- Carries an upright whip aerial on the left side of a robot's sheet-metal mast.
- Datum: the centre of the 9 mm hole in the mast's flat side where the aerial lead comes out, with a rubber grommet in it.
- M4 threads in the mast: 23 mm forward of the datum, one 13 mm below it and one 31 mm above.
- Aerial: foot 28 mm across, M10 stud 16 mm long, 5 mm nut of 16 mm across flats, 197 mm tall above its seat, about 35 g.
- The lead must run from hole to stud without showing, and be plugged on by hand before the part is screwed down.
- Outdoors, with sun, rain and the odd knock from a branch.
- Quantity: 100 a year.

The lead has to stay hidden, so the block is a hollow box that covers the hole and holds the aerial on its roof. PA12 powder printing suits the deep pocket, and the black paint covers it against sun.

The body is 56 x 39 x 62 mm. The pocket, open toward the mast, is 31 x 47 mm and 32 deep, which leaves an outer wall of 7 mm, thinning to about 3 at the foot, and room for the nut and plug. The stud's 10.5 mm hole stands straight above the lead's hole, 20 mm out from the mast, so the 28 mm foot sits fully on the roof. The roof is 10 mm thick; 6 mm of the stud remains below it for the 5 mm nut.

The two screws go through the solid forward part. Their 8 mm counterbores leave 5 mm under the heads, so short screws reach the mast. The outer upright edges are chamfered 5 mm, and the outer face slopes back toward its foot.

The part in build123d (millimetres):

```python
"""Left aerial block. Its back lies on the mast at z = 0; x runs toward the robot's rear, y up, z outward. The datum, the centre of the lead's hole, is at x = 7, y = 22."""

import math
from build123d import *

CUT = Mode.SUBTRACT
AXIS = [(0, 0)]
AERIAL_BLOCK = (56, 39, 62)
AERIAL_SCREWS = [(16, 9), (16, 53)]
AERIAL_FACET = (29, 5)
CLEARANCE = {3: 3.4, 4: 4.5, 5: 5.5, 6: 6.6, 8: 9}
DOWN = (Align.CENTER, Align.CENTER, Align.MAX)


def plane(origin, z, x=None):
    return Plane(origin, x_dir=x, z_dir=z)


def top(z):
    return Plane.XY.offset(z)


def outline(on, points, radius=0):
    with BuildSketch(on) as sketch:
        Polygon(*points, align=None)
        if radius:
            fillet(sketch.vertices(), radius)
    return sketch.sketch


def prism(on, points, height, radius=0, mode=Mode.ADD):
    extrude(outline(on, points, radius), amount=abs(height), dir=on.z_dir * math.copysign(1, height), mode=mode)


def block(on, xs, ys, height, radius=0, mode=Mode.ADD):
    prism(on, [(xs[0], ys[0]), (xs[1], ys[0]), (xs[1], ys[1]), (xs[0], ys[1])], height, radius, mode)


def holes(on, spots, d, depth):
    """Plain holes that go down from a face. None is tapped."""
    with Locations(*[on.location * Pos(*spot) for spot in spots]):
        Cylinder(d / 2, depth, align=DOWN, mode=CUT)


side = -1

length, depth, height = AERIAL_BLOCK
spots = [(side * x, y) for x, y in AERIAL_SCREWS]
with BuildPart() as holder:
    block(Plane.XY, (-length / 2, length / 2), (0, height), depth)
    chamfer(holder.edges().filter_by(Axis.Y).group_by(Axis.Z)[-1], 5)
    prism(Plane.YZ.offset(-length / 2), [(0, depth), (AERIAL_FACET[0], depth), (0, depth - AERIAL_FACET[1])], length, mode=CUT)
    block(Plane.XY, sorted((side * 8, -side * 23)), (5, height - 10), depth - 7, radius=3, mode=CUT)
    holes(top(depth), spots, CLEARANCE[4], depth)
    holes(top(depth), spots, 8, depth - 5)
    holes(plane((-side * 7, height, 20), (0, 1, 0), (1, 0, 0)), AXIS, 10.5, 10)

result = holder.part
```
